- Upper half of a toy gearbox; gears should be visible. Datum: deck top, output axis; front is -y.
- Lower half: edge at z = 21, 34.2 x 65.5, centred on y = -15.65. 2 x 8 tapping screws come up from z = 17.5 at (±13.3, -44.6) and (±13.3, 13.3), through recesses 4.1 x 1.1.
- Motor: 20 mm, 15 over flats, 25 long; axis z = 34, front face y = -17.8, nose 6 x 1.6. The worm on its shaft is 5.8 mm across, from y = -15.2 to -7.2. A separate cover encloses it from z = 28 up, forward of y = -15.6, with screws from inside at (±12.7, -31.5) and a 2.9 hole at (0, -14, 43.5).
- Output journal: 7.2, z = 38.1 to 42.9; a 9.6 socket turns above it.
- Pins: 2 mm, ending at z = 41, at A (-7.45, -11) and B (4.37, -13.35). On A, an 11 mm wheel at z = 32 to 36. On B, an 8 mm thrust face at z = 25 that may lift 0.3, and a 4.3 sleeve to z = 31.
- Output torque up to 0.08 N m.
- 50,000 a year.

One moulding places the motor and the upper ends of pins and output shaft, so those distances don't depend on assembly. See-through ABS shows the gears.

The motor's flat lies on a 1.2 mm bed, sunk to z = 26.5 in the top plate. Two cradles and a notched nose wall are open upward, so the motor can be slid back until its worm is under the dome, and then lowered in, before its cover goes on. A peg on the roof lines up that cover.

Behind the motor a 1.3 mm dome spans the gears. Its collar holds a 7.45 mm bearing from z = 38.5 to 42.4, below an 11.8 mm recess for the turning socket. Blind bosses under the roof hold both pins' ends. A small saddle at z = 25.3 stops the thrust face after 0.3 mm; its rear edge is hollowed by 0.2 mm, to a radius of 2.5 mm, to clear the sleeve.

Four posts have 1.6 mm pilots, in which the screws bite about 5.5 mm. Spigots 4 mm across locate the lower half.

The mould halves meet in the dome's open front and in the through holes, so no slide is needed.

CAD program (build123d, mm):

```python
"""Upper case. The origin is on the deck, on the output axis."""

from math import acos, atan2, cos, degrees, hypot, radians, sin, tan
from build123d import *

DRAFT = 0.6
WALL = 1.3
LEAD_IN = 0.4
CASE_W, CASE_FRONT, CASE_REAR, CASE_R = 34.6, -48.6, 17.3, 3.8
CASE_L, CASE_Y = CASE_REAR - CASE_FRONT, (CASE_REAR + CASE_FRONT) / 2
SEAM_Z, TOP_Z, COVER_Z, DOME_Z, COLLAR_Z = 21, 28, 43, 43.5, 46
DOME_R, DOME_BLEND, COLLAR_D, MOUTH_Y = 16.7, 11.6, 14.6, -15.6
COVER_W = 32.8
COVER_CORNER_R = 4
CASE_SCREWS = [(s * (CASE_W / 2 - 4), y) for s in (-1, 1) for y in (CASE_FRONT + 4, CASE_REAR - 4)]
COVER_SCREWS = [(-12.7, -31.5), (12.7, -31.5)]
SCREW_PILOT = 1.6
SCREW_CLEAR = 2.3
DOWEL_Y, DOWEL_D = -14, 2.7
MOTOR_D = 20
MOTOR_FLATS = 15
MOTOR_L = 25
MOTOR_NOSE_D = 6
MOTOR_Y = -17.8
MOTOR_Z = 34
MODULE = 0.5
WHEEL_TEETH, FIRST_PINION, SECOND_TEETH, SECOND_PINION, OUTPUT_TEETH = 20, 12, 36, 14, 42
WORM_PITCH_D = 4.8
PIN_D = 2
PIN_L = 34
PIN_Z = 7
PIN_BOSS_D = 4
END_PLAY = 0.4
FACE_W = 4
SECOND_Z = 20.7
JOURNAL_D = 7.2
JOURNAL_PLAY = 0.25
BUSH_Z = 38.5
HEX_Z = 42.9
WHEEL_SLEEVE_D = 4.2
THRUST_D = 8
THRUST_H = 0.3


def polar(r, angle):
    return r * cos(radians(angle)), r * sin(radians(angle))


def lean(height, draft=DRAFT):
    return abs(height) * tan(radians(draft))


FIRST_CENTRES = MODULE * (FIRST_PINION + SECOND_TEETH) / 2 + 0.05
SECOND_CENTRES = MODULE * (SECOND_PINION + OUTPUT_TEETH) / 2 + 0.05
PIN_A = (-(WORM_PITCH_D + MODULE * WHEEL_TEETH) / 2 - 0.05, -11)
REACH_A = hypot(*PIN_A)
PIN_B = polar(SECOND_CENTRES, degrees(atan2(PIN_A[1], PIN_A[0]) + acos((REACH_A**2 + SECOND_CENTRES**2 - FIRST_CENTRES**2) / (2 * REACH_A * SECOND_CENTRES))))
CUT = Mode.SUBTRACT
UP = (Align.CENTER, Align.CENTER, Align.MIN)


def post(d, z0, z1, mode=Mode.ADD, draft=DRAFT):
    """A round boss or core pin at each current location: d across at z0, narrowing by its draft toward z1."""
    radii = (d / 2, d / 2 - lean(z1 - z0, draft))
    with Locations((0, 0, min(z0, z1))):
        if draft:
            Cone(*(radii if z1 > z0 else radii[::-1]), abs(z1 - z0), align=UP, mode=mode)
        else:
            Cylinder(d / 2, abs(z1 - z0), align=UP, mode=mode)


def prism(outline, z0, z1, mode=Mode.ADD, draft=DRAFT):
    """An outline drawn on XY, extruded from z0 to z1 at each current location and narrowing by its draft."""
    way = 1 if z1 > z0 else -1
    solid = extrude(outline, abs(z1 - z0), dir=(0, 0, way), mode=Mode.PRIVATE).solid()
    if draft:
        solid = solid.draft(solid.faces().filter_by(Plane.XY, reverse=True), Plane.XY, way * draft)
    add(solid.moved(Location((0, 0, z0))), mode=mode)


def pad(width, length, r=0, corner=0):
    """A rectangle with rounded or chamfered corners."""
    with BuildSketch(mode=Mode.PRIVATE) as outline:
        Rectangle(width, length)
        if corner:
            chamfer(outline.vertices(), corner)
        if r:
            fillet(outline.vertices(), r)
    return outline.sketch


def lead_in(d, z, way):
    """Chamfers the mouth, at z, of a bore that runs up (1) or down (-1)."""
    post(d + 2 * LEAD_IN, z, z + way * (LEAD_IN + 0.2), CUT, 45)


def case_outline(z, inset=0):
    """The gear case's plan at height z."""
    less = lean(z) + inset
    return pad(CASE_W - 2 * less, CASE_L - 2 * less, CASE_R - less).moved(Location((0, CASE_Y)))


def dome_shape(inset):
    """The dome and the tunnel that runs forward from it, inset from the outside."""
    with BuildPart(mode=Mode.PRIVATE) as dome:
        with BuildSketch(Plane.XZ) as half:
            Polygon((0, TOP_Z - 2), (DOME_R - inset, TOP_Z - 2), (DOME_R - inset - lean(DOME_Z - TOP_Z, 1), DOME_Z - inset), (0, DOME_Z - inset), align=None)
            fillet(half.vertices().group_by(Axis.Y)[-1].sort_by(Axis.X)[-1], DOME_BLEND - inset)
        revolve(axis=Axis.Z, revolution_arc=180)
        extrude(dome.faces().filter_by(Plane.XZ), -MOUTH_Y, dir=(0, -1, 0))
    return dome.part


def shoulder_shape(inset):
    """The square shoulder that rises from the case's sides to the motor cover."""
    with BuildPart(mode=Mode.PRIVATE) as shoulder:
        prism(case_outline(SEAM_Z, inset), SEAM_Z, COVER_Z)
        with BuildSketch(Plane.YZ) as side:
            Polygon((CASE_FRONT, SEAM_Z), (CASE_REAR, SEAM_Z), (CASE_REAR, TOP_Z - inset), (-10.6 - inset, TOP_Z - inset), (-14.2 - inset, 40 - inset),
                    (MOUTH_Y, 40 - inset), (MOUTH_Y, TOP_Z - inset), (CASE_FRONT, TOP_Z - inset), align=None)
            fillet([v for v in side.vertices() if abs(v.X + 10.6 + inset) < 0.01], 4 + inset)
        extrude(amount=CASE_W, both=True, mode=Mode.INTERSECT)
    return shoulder.part


MOUTH = Plane(origin=(0, MOUTH_Y + 0.02, TOP_Z)).rotated((90 - DRAFT, 0, 0))
BED_Z = MOTOR_Z - MOTOR_FLATS / 2


def cover_corners():
    """The seam between case and motor cover sweeps up to the mouth on both sides; this is what lies under its curve."""
    with BuildPart(mode=Mode.PRIVATE) as corners:
        with BuildSketch(Plane.YZ.offset(COVER_W / 2 - 2.2)):
            with Locations((MOUTH_Y - COVER_CORNER_R, TOP_Z + COVER_CORNER_R - 0.1)):
                Rectangle(COVER_CORNER_R + 0.5, COVER_CORNER_R + 0.1, align=(Align.MIN, Align.MAX))
                Circle(COVER_CORNER_R, mode=CUT)
        extrude(amount=3)
        mirror(about=Plane.YZ)
    return corners.part


under = TOP_Z - 1.2
bed_y = MOTOR_Y - MOTOR_L / 2
with BuildPart(mode=Mode.PRIVATE) as corners:
    prism(case_outline(SEAM_Z), SEAM_Z, COVER_Z)
    prism(case_outline(SEAM_Z, 1.2), SEAM_Z, COVER_Z, CUT)
    add(cover_corners(), mode=Mode.INTERSECT)
with BuildPart() as case:
    add(shoulder_shape(0))
    add(dome_shape(0))
    post(COLLAR_D + 0.2, DOME_Z - 3, COLLAR_Z, draft=1)
    fillet(case.edges().group_by(Axis.Z)[-1], 0.6)
    with Locations((0, -8.6)):
        prism(pad(2.6, 3.6), DOME_Z - 0.5, DOME_Z + 0.9)
    with Locations((0, DOWEL_Y)):
        post(DOWEL_D, DOME_Z - 0.5, DOME_Z + 0.7, draft=4)
    add(shoulder_shape(1.2), mode=CUT)
    add(dome_shape(WALL), mode=CUT)
    with BuildSketch(MOUTH):
        Rectangle(2 * CASE_W, 20, align=(Align.CENTER, Align.MIN))
    extrude(amount=5, mode=CUT)
    add(corners.part)
    with Locations(*CASE_SCREWS):
        post(6.2, under + 0.5, SEAM_Z)
        post(4, SEAM_Z, SEAM_Z - 1, draft=5)
        post(SCREW_PILOT, SEAM_Z - 1, under - 0.2, CUT)
    with Locations((0, bed_y - 0.55)):  # the motor's bed, cradles and nose wall
        prism(pad(18.6, MOTOR_L + 1.5), under + 0.5, BED_Z - 1.2)
    with Locations((0, MOTOR_Y + 0.5)):
        prism(pad(18.6, 1.2), under + 0.4, BED_Z - 1.2)
    with Locations((0, MOTOR_Y - 4), (0, MOTOR_Y - MOTOR_L + 4)):
        prism(pad(COVER_W - 3.2, 1.3), TOP_Z - 0.5, MOTOR_Z - 1, draft=2)
    with Locations((0, MOTOR_Y + 0.75)):
        prism(pad(9, 1.4), TOP_Z - 0.5, MOTOR_Z + 1)
    with BuildSketch(Plane.XZ.offset(-MOTOR_Y - 0.05)):
        with Locations((0, MOTOR_Z)):
            Circle(MOTOR_D / 2 + 0.05)
            Rectangle(MOTOR_D + 1, MOTOR_FLATS, mode=Mode.INTERSECT)
    extrude(amount=MOTOR_L + 0.1, mode=CUT)
    with BuildSketch(Plane.XZ.offset(-MOTOR_Y)):
        with Locations((0, MOTOR_Z)):
            Circle(MOTOR_NOSE_D / 2 + 0.05)
            Trapezoid(MOTOR_NOSE_D + 0.1, 3, 105, align=(Align.CENTER, Align.MIN))
    extrude(amount=-2, mode=CUT)
    with Locations(PIN_A):
        post(MODULE * (WHEEL_TEETH + 2) + 0.8, BED_Z - 1.3, TOP_Z, CUT, 0)
    with Locations((PIN_B[0], (MOUTH_Y + MOTOR_Y) / 2)):  # a saddle that limits the lift of the thrust face on pin B
        prism(pad(THRUST_D - 1, MOUTH_Y - MOTOR_Y - 0.1), under + 0.4, SECOND_Z + FACE_W + THRUST_H + 0.3)
    with Locations(PIN_B):
        post(WHEEL_SLEEVE_D + 0.8, SECOND_Z + FACE_W, TOP_Z, CUT, 0)
    with Locations(*COVER_SCREWS):
        post(SCREW_CLEAR, under, TOP_Z, CUT, 0)
    with BuildPart(mode=Mode.PRIVATE) as bosses:  # they hold the gear pins' upper ends
        for pin, low in ((PIN_A, MOTOR_Z + FACE_W / 2 + 0.3 + END_PLAY), (PIN_B, MOTOR_Z + 4)):
            with Locations(pin):
                post(PIN_BOSS_D + 0.1, DOME_Z, low)
                post(PIN_D + 0.04, low, PIN_Z + PIN_L + 0.2, CUT, 0)
                lead_in(PIN_D - 0.1, low, 1)
        add(dome_shape(WALL / 2), mode=Mode.INTERSECT)
    add(bosses.part)
    post(COLLAR_D - 0.6, DOME_Z - 1, HEX_Z - 1.8)  # the output's upper bearing
    post(JOURNAL_D + 2.8, HEX_Z - 1.8, BUSH_Z)
    post(COLLAR_D - 2.8, COLLAR_Z, HEX_Z - 0.5, CUT, 2)
    post(JOURNAL_D + JOURNAL_PLAY, BUSH_Z, HEX_Z, CUT)
    lead_in(JOURNAL_D - 0.1, BUSH_Z, 1)

result = case.part
```
